A floor-cleaning robot has a brush in two halves on one axis. This part carries their inner ends, under the hull. Origin: the brush axis in the robot's middle; x across, y to the rear, z up.

- Brush halves: end faces at x = ±2 mm, 54 mm across. Each has a blind bore of 10.2 mm, narrowing to 10.0 at its floor at x = ±13.
- Fins sweep a radius of 46.6 mm from x = ±4 outward.
- Hull: a flat underside at z = -31, from y = 49.5 rearward, with holes for two 3.5 mm thread-forming screws at x = ±9, y = 60.5. In front of it the hull's wall rises at y = 49.
- The pool floor is at z = -45.
- Load: a jammed brush half puts 25 N across one bore. The halves turn at 85 rpm, at times in opposite directions.
- It is wetted by pool water and never greased. 20,000 a year.

Only 4 mm separates the halves, so the support is a blade 3 mm thick, with 0.5 mm free on each side. Acetal runs wet against plastic without grease, and one moulding gives both blade and bearings.

A stub of 10 mm stands out on each side to x = 12, short of the bore's floor. Both are cored to 5.6 mm to keep the walls even. With 25 N at the stub's tip, the bending stress at its root is 25 x 10.5 / 88 = 3 MPa.

The blade widens into a disc of 55 mm, which covers the brush ends. It runs back to a foot 3 mm thick under the hull, with the two screw holes. A blade this thin would twist at the foot, so a wing on each side, out to x = 12, ties its heel to it. The wings start 39 mm behind the axis and clear the fins by 3 mm.

The foot, not the stub, is the weakest place. The 25 N bend it most when they press the brush down and forward, square to the line from the screw holes to the axis. From the middle of the foot's thickness that line is √(60.5² + 32.5²) = 68.7 mm long, so the moment at the holes is 25 x 68.7 = 1720 N mm. The section there is 30 - 2 x 3.9 = 22.2 mm wide and 3 mm thick, so the stress is 1720 / (22.2 x 3² / 6) = 52 MPa. Acetal yields at about 60 MPa. That margin of under 1.2 is too little, as warm water softens acetal and stress gathers at the edges of the holes.

The foot and its wings must therefore become 4 mm thick, with the extra millimetre on their underside. The stress is then 1720 / (22.2 x 4² / 6) = 29 MPa, a margin of 2. Screws 13 mm long still reach 9 mm into the hull, and their heads stay 7 mm above the pool floor.

The mould opens across the robot, with a slide for the foot.

The part in FreeCAD (millimetres):

```python
"""Brush support, drawn in its place in the robot: z is up from the pool floor, and the brush axis lies at y = -165.5, z = 45."""

import math
import FreeCAD as App
import Part
from FreeCAD import Vector

DRAFT = math.tan(math.radians(1))
FINE_DRAFT = math.tan(math.radians(0.6))  # ribs, bores and deep cores
CLEAR_D = 3.9
BRUSH_AXIS = (-165.5, 45)
SUPPORT_THICK, SUPPORT_R, STUB_D, STUB_X = 3, 27.5, 10, 12
SUPPORT_SCREWS, SUPPORT_FOOT, SUPPORT_HEEL, SUPPORT_WING_X = (9, -105), 3, 10, 12
CHASSIS_Z = 14
HOOD_R = 49


def polar(r, degrees, centre=(0, 0)):
    return (centre[0] + r * math.cos(math.radians(degrees)), centre[1] + r * math.sin(math.radians(degrees)))


def oblong(x, y0, y1, z0, z1, r):
    """A rectangle with rounded corners, in (y, z) at level x."""
    centres = [(y1 - r, z0 + r), (y1 - r, z1 - r), (y0 + r, z1 - r), (y0 + r, z0 + r)]
    corners = [[Vector(x, *polar(r, 90 * k + a, c)) for a in (-90, -45, 0)] for k, c in enumerate(centres)]
    edges = []
    for corner, after in zip(corners, corners[1:] + corners[:1]):
        edges.append(Part.Arc(*corner).toShape())
        edges.append(Part.LineSegment(corner[2], after[0]).toShape())
    return Part.Wire(edges)


def pair(shape):
    return [shape, shape.mirror(Vector(0, 0, 0), Vector(1, 0, 0))]


y, z = BRUSH_AXIS
wall, screw, sole = y + HOOD_R - 0.1, SUPPORT_SCREWS[1], CHASSIS_Z - SUPPORT_FOOT
heel = wall - SUPPORT_HEEL
centre, along = Vector(0, y, z), Vector(1, 0, 0)

# the blade; the disc's seam is turned into the arm
disc = Part.makeCylinder(SUPPORT_R, SUPPORT_THICK, Vector(-SUPPORT_THICK / 2, y, z), along)
disc.rotate(centre, along, -90)
points = [(y, z - 22), (heel, sole), (screw, sole), (screw, CHASSIS_Z), (wall, CHASSIS_Z), (wall, z), (y, z + 20)]
arm = Part.Face(Part.makePolygon([Vector(-SUPPORT_THICK / 2, *p) for p in points + points[:1]]))
arm = arm.extrude(Vector(SUPPORT_THICK, 0, 0))
support = disc.fuse(arm).removeSplitter()

# hollow stubs on the brush axis
points = [(0, 0), (STUB_D / 2, 0), (STUB_D / 2 - 0.13, STUB_X - 0.8), (STUB_D / 2 - 0.8, STUB_X), (0, STUB_X)]
stub = Part.Face(Part.makePolygon([Vector(x, y + r, z) for r, x in points + points[:1]]))
stub = stub.revolve(centre, along, 360)
support = support.multiFuse(pair(stub)).removeSplitter()
bore_r, bore_depth = (STUB_D - 4.4) / 2, STUB_X - 1.2
bore = Part.makeCone(bore_r, bore_r - bore_depth * DRAFT, bore_depth, Vector(STUB_X, y, z), Vector(-1, 0, 0))
for b in pair(bore):
    support = support.cut(b)

# the foot
sx, r = SUPPORT_SCREWS[0], 12 / 2
foot = Part.Wire([
    Part.LineSegment(Vector(-sx, screw - r, sole), Vector(sx, screw - r, sole)).toShape(),
    Part.Arc(Vector(sx, screw - r, sole), Vector(sx + r, screw, sole), Vector(sx, screw + r, sole)).toShape(),
    Part.LineSegment(Vector(sx, screw + r, sole), Vector(-sx, screw + r, sole)).toShape(),
    Part.Arc(Vector(-sx, screw + r, sole), Vector(-sx - r, screw, sole), Vector(-sx, screw - r, sole)).toShape(),
])
foot = Part.Face(foot).extrude(Vector(0, 0, SUPPORT_FOOT))
support = support.fuse(foot).removeSplitter()

# a wing on each side ties the blade's heel to the foot
inset = (SUPPORT_WING_X - SUPPORT_THICK / 2) * FINE_DRAFT
wing = Part.makeLoft([
    oblong(SUPPORT_THICK / 2, heel, screw, sole, CHASSIS_Z, 0.5),
    oblong(SUPPORT_WING_X, heel + inset, screw - inset, sole + inset, CHASSIS_Z - inset, 0.5 - inset),
], True, True)
support = support.multiFuse(pair(wing)).removeSplitter()

for x in (sx, -sx):
    support = support.cut(Part.makeCylinder(CLEAR_D / 2, SUPPORT_FOOT, Vector(x, screw, sole)))

result = support.removeSplitter()
Part.show(result)
```
